This hub links an arm support's removable lever to its balancing bands. From its pivot, x runs forward, y sideways, z up. Two 12 mm axles, pressed into it, turn in plates 32 mm apart. The lever's 12 x 18 mm tang enters along x, from z -7.5 to 10.5, down to x 27.5; its shoulder stops at x 64.3. The tang's corners are rounded 4.2 mm, but the lower one toward -y 6 mm, so it enters one way only. A 7 mm sprung catch crosses at x 45, z 2.5, and an M5 stud on a thumb wheel, 30 mm across, clamps from below at x 31. A 5 mm crank pin, 24 mm out at 106 degrees from x, carries band spools within y ±10.4 and a damper eye, 4 mm wide and 9 across, at y 16. Behind the pivot a slider carries the bands' two 16 mm pulleys; their pin, 24.2 mm long with 6 mm clips, comes within 15 mm of the pivot, at 141 to 231 degrees in the hub. An 11 mm fixed stop at radius 20 must limit rotation, from -15 to 75 degrees in the hub. Below, a shutter of 34.9 mm radius, 28.8 mm between cheeks, must be drawn up by its hook at radius 33. Bands pull 790 N, the damper pushes 800 N. Indoors; 200 yearly.

So many cross holes and slots in one loaded piece point to milling from 7075. The hub is 31 mm wide, which leaves 0.5 mm to each plate.

A fork 21.4 mm wide takes the spools and leaves cheeks of 4.8 mm. Beside the damper's eye one cheek is cut to 3.1 mm. With the damper at 800 N it takes some 920 N from the crank pin, or 59 MPa.

A curved slot, 11.5 mm wide, runs round the fixed stop, and its ends limit the turn. The drum's radius of 34.5 mm clears the shutter by 0.4; its skirt narrows to 27.6 mm between the cheeks and ends in a lip for the hook.

The front is a block 26 mm high round the tang's socket, with 0.1 mm of play and a 1.5 mm lead-in. Below the tang about 5.5 mm remains for the M5 thread. The catch gets a stepped cross bore, with room for a button on the side away from the damper.

The part in build123d (millimetres):

```python
"""Hub."""

from functools import cache
from math import cos, degrees, radians, sin, sqrt
from build123d import *

LEVER_RANGE = (-35, 55)  # above level
RUNNING = 0.1
FREE = 0.2
LOOSE = 0.5
HUB_BEARING = (12, 14.9, 21, 5)  # 6801: bore, inner ring, outside, width
TAIL_DROP = 24
STOP_R = 20
STOP_ANGLE = 48
STOP_D = 11
CRANK_R = 24
CRANK_PIN_D = 5
DAMPER_Y = 16
DAMPER_EYE_D = 9
DAMPER_EYE_W = 4
DAMPER_SWEEP = (137, 239)
SOCKET_RISE = 8  # the socket's axis above the line from pivot to tip
DRUM_R, HUB_HALF, DRUM_TO = 34.5, 15.5, 112
SKIRT_R, SKIRT_END, SKIRT_FROM, SKIRT_HALF, SKIRT_EDGE = 32.5, -85, -77, 13.8, (20, -6.5)  # the drum's lower end runs inside the shutter
SOCKET_L, SOCKET_HALF, SOCKET_BEVEL = 64, 13, 6
CRANK_ANGLE = 90 + TAIL_DROP - SOCKET_RISE
CHEEK_BACK = [(-14, 25), (-5, 7), (-2, -8)]  # corners of the cheeks, which pass the pulleys' clips
PIVOT_BOSS = 10.5
HUB_BOSS = 12
HUB_BLEND = 4.2
FORK_HALF, FORK_FLOOR, FORK_LOW, FORK_TOP, FORK_CORNER = 10.7, 8, -29, 31, 2.5
TANG_END, TANG_LOW, TANG_HIGH, TANG_CORNER = 27.5, -7.5, 10.5, 4.2  # the catch's keyhole splits the tang; the prong under it is the deeper one, as the thumb wheel's stud bears on it
TANG_KEY = 6
TANG_LEAD = 1.5
WHEEL_X = 31
WHEEL_D = 30
STUD_D = 5
BUTTON_AT, BUTTON_D, BUTTON_L, BUTTON_OUT = (45, 2.5), 12, 9, 5
BUTTON_STROKE = 3.6
CATCH_NECK = 4
CATCH_D = 7
CATCH_HEAD = 9
CATCH_SEAT = 11
LEVER_W = 12
UP = (Align.CENTER, Align.CENTER, Align.MIN)
CUT = Mode.SUBTRACT


def polar(r, angle):
    return r * cos(radians(angle)), r * sin(radians(angle))


def side(y):
    """The plane at y with x and z as its axes; it looks toward -y."""
    return Plane.XZ.offset(-y)


def facing(at, way):
    return Plane(at, z_dir=way)


def arc_slot(plane, radius, start, end, width, pin):
    """A curved slot whose ends stop a pin at the angles start and end."""
    short = degrees((width - pin) / 2 / radius)
    with BuildSketch(plane) as slot:
        SlotArc(Edge.make_circle(radius, start_angle=start + short, end_angle=end - short), width)
    return slot.sketch


DAMPER_ROOM = (DAMPER_Y - DAMPER_EYE_W / 2 - FREE, DAMPER_Y + DAMPER_EYE_W / 2 + FREE)  # the faces that its eyes lie between
CRANK_AT = polar(CRANK_R, CRANK_ANGLE)
BUTTON_Y = -HUB_HALF - BUTTON_OUT + BUTTON_L  # the button's inner end


def tang_section(plane, play=0.0):
    """The lever's tang, on a plane across the socket."""
    with BuildSketch(plane) as section:
        with Locations((0, (TANG_LOW + TANG_HIGH) / 2)):
            Rectangle(LEVER_W + play, TANG_HIGH - TANG_LOW + play)
        key, *others = section.vertices().sort_by_distance((-LEVER_W, TANG_LOW))
        fillet(others, TANG_CORNER)
        fillet(section.vertices().sort_by_distance(key)[0], TANG_KEY)
    return section.sketch


STUB_D = HUB_BEARING[0]


@cache
def make_hub():
    """A drum between the plates; the lever's socket runs along x."""
    notch = WHEEL_X - WHEEL_D / 2 - 1
    with BuildPart() as hub:
        with BuildSketch(Plane.XZ) as outline:
            Circle(DRUM_R)
            Polygon(*[polar(2 * DRUM_R, a) for a in (SKIRT_END, -20, 45, DRUM_TO)], polar(DRUM_R, DRUM_TO), *CHEEK_BACK, polar(DRUM_R, SKIRT_END), align=None, mode=Mode.INTERSECT)
            Circle(PIVOT_BOSS)
            for corner in CHEEK_BACK:
                fillet(outline.vertices().sort_by_distance(corner)[0], HUB_BLEND)
            add(arc_slot(Plane.XY, SKIRT_R + HUB_BLEND, SKIRT_FROM, -50, 2 * HUB_BLEND, 2 * HUB_BLEND), mode=CUT)  # leaves a lip at the skirt's end
            with Locations((SOCKET_L / 2, 0)):
                Rectangle(SOCKET_L, 2 * SOCKET_HALF)
            with Locations((notch, -SOCKET_HALF)):
                Rectangle(SOCKET_L, DRUM_R, align=(Align.MIN, Align.MAX), mode=CUT)
            for corner, r in (((sqrt(DRUM_R**2 - SOCKET_HALF**2), SOCKET_HALF), 4.5), ((notch, -SOCKET_HALF), HUB_BLEND)):
                fillet(outline.vertices().sort_by_distance(corner)[0], r)
        extrude(amount=HUB_HALF, both=True)
        chamfer(hub.edges().filter_by(Axis.Z).group_by(Axis.X)[-1], SOCKET_BEVEL)
        ends = [STOP_ANGLE - SOCKET_RISE - a for a in reversed(LEVER_RANGE)]
        extrude(arc_slot(Plane.XZ, STOP_R, *ends, STOP_D + LOOSE, STOP_D), HUB_HALF, both=True, mode=CUT)
        for s in (-1, 1):
            with BuildSketch(side(s * SKIRT_HALF)) as relief:  # for the shutter's cheeks
                with Locations(SKIRT_EDGE):
                    Rectangle(2 * DRUM_R, DRUM_R, align=(Align.MAX, Align.MAX))
                Circle(HUB_BOSS, mode=CUT)
                fillet(relief.vertices().sort_by_distance((HUB_BOSS, SKIRT_EDGE[1]))[0], HUB_BLEND)
            extrude(amount=-s * HUB_HALF, mode=CUT)
        with BuildSketch(Plane.YZ.offset(FORK_FLOOR)):  # the fork for crank and slider
            with Locations((0, (FORK_LOW + FORK_TOP) / 2)):
                RectangleRounded(2 * FORK_HALF, FORK_TOP - FORK_LOW, FORK_CORNER)
        extrude(amount=-DRUM_R, mode=CUT)
        with BuildSketch(side(DAMPER_ROOM[0])):  # relief for the damper's eye and rod
            with Locations(CRANK_AT):
                Polygon((0, 0), *[polar(DRUM_R, a) for a in DAMPER_SWEEP], align=None)
            offset(amount=DAMPER_EYE_D / 2 + LOOSE)
        extrude(amount=-HUB_HALF, mode=CUT)
        extrude(tang_section(Plane.YZ.offset(SOCKET_L), RUNNING), TANG_END - SOCKET_L - 0.5, mode=CUT)
        chamfer(hub.faces().sort_by(Axis.X)[-1].inner_wires()[0].edges(), TANG_LEAD)
        with Locations(Plane.XZ):
            Hole(STUB_D / 2)
            with Locations(CRANK_AT):
                Hole(CRANK_PIN_D / 2)
        x, z = BUTTON_AT
        with Locations(facing((x, BUTTON_Y + BUTTON_STROKE, z), (0, -1, 0))):
            Cylinder((BUTTON_D + FREE) / 2, HUB_HALF, align=UP, mode=CUT)
            Hole((CATCH_NECK + FREE) / 2, HUB_HALF)
        with Locations(facing((x, HUB_HALF, z), (0, 1, 0))):
            CounterBoreHole((CATCH_D + RUNNING) / 2, (CATCH_HEAD + LOOSE) / 2, HUB_HALF - CATCH_SEAT, HUB_HALF)
        with Locations((WHEEL_X, 0, -SOCKET_HALF)):
            Hole(STUD_D / 2, SOCKET_HALF)
    return hub.part


result = make_hub()
```
